Four of these carry a drone's camera gimbal, and keep the rotors' shaking out of the picture.

- Together they carry 20 g, hung from a plate above a fixed floor.
- The rotors shake the floor at 125 Hz in hover; at most a fifth of that may reach the plate.
- Floor: 1.1 mm thick, hole 5.6 mm.
- Plate: 1.0 mm thick, hole 3.2 mm, on the same axis. Its underside is 7.7 mm above the floor's top.
- The damper must hold the plate up and also keep it from lifting out, in a landing that puts 1.7 N on the whole plate.
- It is fitted by hand from above, without glue or loose pieces.
- 0 to 40 °C, 400,000 a year.

To pass a fifth at 125 Hz, the gimbal must ring below 125 / √6 = 51 Hz. For 20 g that allows 2.05 N/mm in all, or 0.51 N/mm per damper. A solid plug of this size would be far stiffer, so I make a hollow bell in pressed silicone, which keeps its softness over the temperature range.

The bell is 7.2 mm across with walls of 0.55 mm. Its thin crown, 5.6 mm above the floor, is the spring: the plate's weight bends it instead of compressing a column. I estimate 0.35 N/mm in 35 Shore A, hence 42 Hz, to be confirmed by test.

A groove at each end takes the floor and the plate. The lips beyond them stand about 0.5 mm over the edge of each hole, enough to hold yet soft enough to pull through, and both ends taper to start them. The piece is hollow throughout, so it strips off a single core.

CAD program (CadQuery, mm):

```python
"""Damper."""

import math
import cadquery as cq

WALL = 1.0
FLOOR_LOW = 46.6
FLOOR_TOP = 47.7
GIMBAL_AT = (0, -64, 27.9)
PAN_LENGTH = 5.5
YAW_FACE = 22
PLATE_Z = GIMBAL_AT[2] + YAW_FACE + PAN_LENGTH
DAMPER_NECK = 3.2
DAMPER_FOOT = 5.6
DAMPER_BALL, DAMPER_WALL, DAMPER_CROWN, DAMPER_SHOULDER = 7.2, 0.55, 5.6, 1.6  # 0.35 N/mm each in silicone of 35 Shore A: the gimbal's 20 g ring at 42 Hz, the rotors hover at 125


def damper_skin(wall):
    """The outside of a damper, or its hollow, from the top of the frame's floor; the thin crown is the spring."""
    span, floor = PLATE_Z - FLOOR_TOP, FLOOR_TOP - FLOOR_LOW
    neck, foot, ball, crown = DAMPER_NECK / 2 - 0.03 - wall, DAMPER_FOOT / 2 - 0.03 - wall, DAMPER_BALL / 2 - wall, DAMPER_CROWN - wall
    low, high, round_ = -floor - 0.9, span + WALL + 0.9, DAMPER_SHOULDER - wall
    if wall:
        head, skirt = [(neck, high)], [(foot, low), (foot, wall / 2), (ball, 2 * wall)]
    else:
        head = [(neck, span - 0.6), (neck + 0.7, span - 0.6), (neck + 0.7, span), (neck, span), (neck, span + WALL), (neck + 0.55, span + WALL), (neck + 0.55, span + WALL + 0.3), (neck, high)]
        skirt = [(foot, low), (foot + 0.55, -floor - 0.3), (foot + 0.55, -floor), (foot, -floor), (foot, 0), (ball, 0)]
    bulge = round_ * (1 - math.sqrt(0.5))
    return (
        cq.Workplane("XZ")
        .moveTo(ball - round_, crown)
        .polyline([(neck, crown), *head, (0, high), (0, low), *skirt, (ball, crown - round_)], includeCurrent=True)
        .threePointArc((ball - bulge, crown - bulge), (ball - round_, crown))
        .close()
        .revolve(360, (0, 0, 0), (0, 1, 0))
    )


def make_damper():
    """A hollow bell, open below, so that it strips off its core."""
    return damper_skin(0).cut(damper_skin(DAMPER_WALL))


result = make_damper()
```
